One shaft carries the motor's armature and drives the gear. Z is along the shaft from the gear mesh toward the tail; sizes in mm.

- Gear: 77 right-handed teeth, module 0.7, 20° pressure angle, teeth 1.35 thick on the pitch circle, axis 31.15 away. One shaft turn moves one tooth, and the gear must not drive the shaft.
- Bushes: 5 bore, Z -20 to -16 (steadying only); 10 bore, Z 20 to 30; 4 bore, 6 long, centred at Z 106.9.
- Thrust pads: faces at Z -20.55 and 113.2.
- Spacer: 7.6 bore, from Z 30.5.
- Commutator: 7.5 bore, Z 32.5 to 46.5.
- Core: 6.5 bore, Z 59.5 to 93.5.

Spacer, commutator and core go on from the tail; the gear end then enters through the 10 mm bush. Up to 5,600 rpm, 0.4 N m and 360 N of thrust either way. 40,000 a year.

The order of assembly gives the shaft its shape. From the 9.97 mm journal it steps down toward the tail: 7.54 for the commutator, 7.4 up to the core's shoulder, 6.58 over the core's knurled seat, 6.4, then 3.97 in the tail bush. Each part slides freely to its own seat.

The worm is cut in the shaft itself. Its 8.2 mm pitch diameter gives a lead angle of 4.9°, low enough to hold, and a 9.6 mm outside that passes the 10 mm bush. The gear's teeth are thick, so the thread is only 0.75 mm thick at the pitch line; steel can spare it.

The tip journal is 4.9 mm in a 5 mm bore, so it touches only when the worm bends under load.

Both ends are domed to a 12 mm radius, which keeps the rubbing point near the axis. At 360 N the contact reaches about 1,900 MPa, so C45 is induction hardened and ground there and on the journals.

CAD program (build123d, mm):

```python
"""Armature shaft. The worm is right-handed; at the mesh a thread points at the wheel."""

import math
from build123d import *

MODULE = 0.7
WORM_D = 8.2
PRESSURE_ANGLE = 20
TOOTH_GAIN = 0.35
LEAD_ANGLE = math.degrees(math.asin(MODULE / WORM_D))
LEAD = math.pi * MODULE / math.cos(math.radians(LEAD_ANGLE))
WORM_TIP_R, WORM_ROOT_R = WORM_D / 2 + MODULE, WORM_D / 2 - 1.25 * MODULE
WORM_GAP = LEAD / 2 + TOOTH_GAIN - 2.5 * MODULE * math.tan(math.radians(PRESSURE_ANGLE))  # at the root
WORM_HALF = 10
CAN_T = 2  # the wall of the motor's can; the tail's thrust pad lies against its closed end
POCKET_END = 116
TIP_BUSH = (5, 9, 4)
MID_BUSH = (10, 14, 10)
TAIL_BUSH = (4, 9, 6)
TIP_BUSH_AT = -20
RUNNING_PLAY, TIP_PLAY = 0.03, 0.1
PAD_T = 0.8
TAIL_PAD_AT = POCKET_END - CAN_T - PAD_T
END_PLAY = 0.1
END_PLAY_RANGE = 0.5
SPACER = (7.6, 13, 2)  # keeps the middle bush's oil off the commutator
SHAFT_TIP, SHAFT_END = TIP_BUSH_AT - END_PLAY_RANGE, TAIL_PAD_AT - END_PLAY / 2
DOME_R = 12  # both ends: 1,200 MPa at the rated torque, 1,900 at stall
WORM_NECK_D, TIP_JOURNAL_END, JOURNAL_START, JOURNAL_END = 6.2, -11.6, 14, 30.5
PRESS, PLAIN_PRESS = 0.08, 0.04  # over the crests of a knurl, and on a plain seat
SHEET_T = 0.5
SHEETS = 68
STACK_START = 59.5
STACK_END = STACK_START + SHEETS * SHEET_T
COMMUTATOR_BORE = 7.5
COMMUTATOR_L = 14
COMMUTATOR_AT = JOURNAL_END + SPACER[2]
COMMUTATOR_END = COMMUTATOR_AT + COMMUTATOR_L
SHOULDER_D, SEAT_D, LEAD_IN_D, LEAD_IN_END = 7.4, 6.5, 6.4, 101.4  # the shaft steps down toward the tail, so each part slides freely to its own seat


def outline(points, corner=0, plane=Plane.XY):
    """A polygon; a third number in a point is the radius of that corner."""
    flat = [p[:2] for p in points]
    turn = sum(a[0] * b[1] - b[0] * a[1] for a, b in zip(flat, flat[1:] + flat[:1]))
    with BuildSketch(plane) as sketch:
        Polygon(*(flat if turn > 0 else flat[::-1]), align=None)
        for p in points:
            if radius := p[2] if len(p) > 2 else corner:
                fillet(sketch.vertices().sort_by_distance((*p[:2], 0))[0], radius)
    return sketch.sketch


def journals():
    """The ground diameters of the armature shaft, each with its two ends."""
    return [(TIP_BUSH[0] - TIP_PLAY, SHAFT_TIP, TIP_JOURNAL_END), (MID_BUSH[0] - RUNNING_PLAY, JOURNAL_START + 2, JOURNAL_END),
            (COMMUTATOR_BORE + PLAIN_PRESS, JOURNAL_END, COMMUTATOR_END), (TAIL_BUSH[0] - RUNNING_PLAY, LEAD_IN_END + 1.2, SHAFT_END)]


def dome(r):
    """How far a domed end has fallen away at that radius."""
    return DOME_R - math.sqrt(DOME_R**2 - r**2)


def shaft_profile(stock=0):
    """The armature shaft's half section between its two domes; stock is left on the journals for grinding."""
    tip, mid, bars, tail = (d / 2 + stock for d, _, _ in journals())
    neck, shoulder, seat, lead_in, flank = WORM_NECK_D / 2, SHOULDER_D / 2, (SEAT_D + PRESS) / 2, LEAD_IN_D / 2, 1.2
    front, back = SHAFT_TIP + dome(tip - 0.4), SHAFT_END - dome(tail - 0.4)
    return [(tip - 0.4, front), (tip, front + 0.4), (tip, TIP_JOURNAL_END), (neck, TIP_JOURNAL_END + 0.7), (WORM_TIP_R, -WORM_HALF), (WORM_TIP_R, WORM_HALF - 2),
            (neck, WORM_HALF + flank), (neck, JOURNAL_START), (mid, JOURNAL_START + 2), (mid, JOURNAL_END), (bars, JOURNAL_END), (bars, COMMUTATOR_END),
            (shoulder, COMMUTATOR_END + 0.5), (shoulder, STACK_START), (seat, STACK_START), (seat, STACK_END), (lead_in, STACK_END + 0.5), (lead_in, LEAD_IN_END),
            (tail, LEAD_IN_END + 1.2), (tail, back - 0.4), (tail - 0.4, back)]


flare = (WORM_TIP_R + 0.3 - WORM_ROOT_R) * math.tan(math.radians(PRESSURE_ANGLE))
gap = [(WORM_ROOT_R, -WORM_GAP / 2), (WORM_TIP_R + 0.3, -WORM_GAP / 2 - flare), (WORM_TIP_R + 0.3, WORM_GAP / 2 + flare), (WORM_ROOT_R, WORM_GAP / 2)]
with BuildPart() as one_turn:
    with BuildLine() as path:
        Helix(LEAD, LEAD, WORM_D / 2)
    sweep(outline(gap, plane=Plane.XZ), path.wire(), is_frenet=True)
with BuildPart() as shaft:
    with BuildSketch(Plane.XZ):
        with BuildLine():
            profile = shaft_profile()
            TangentArc((0, SHAFT_TIP), profile[0], tangent=(1, 0))
            Polyline(*profile)
            TangentArc((0, SHAFT_END), profile[-1], tangent=(1, 0))
            Line((0, SHAFT_END), (0, SHAFT_TIP))
        make_face()
    revolve(axis=Axis.Z)
    for turn in range(-6, 6):
        add(Pos(0, 0, turn * LEAD) * Rot(0, 0, 90) * one_turn.part, mode=Mode.SUBTRACT)

result = shaft.part
```
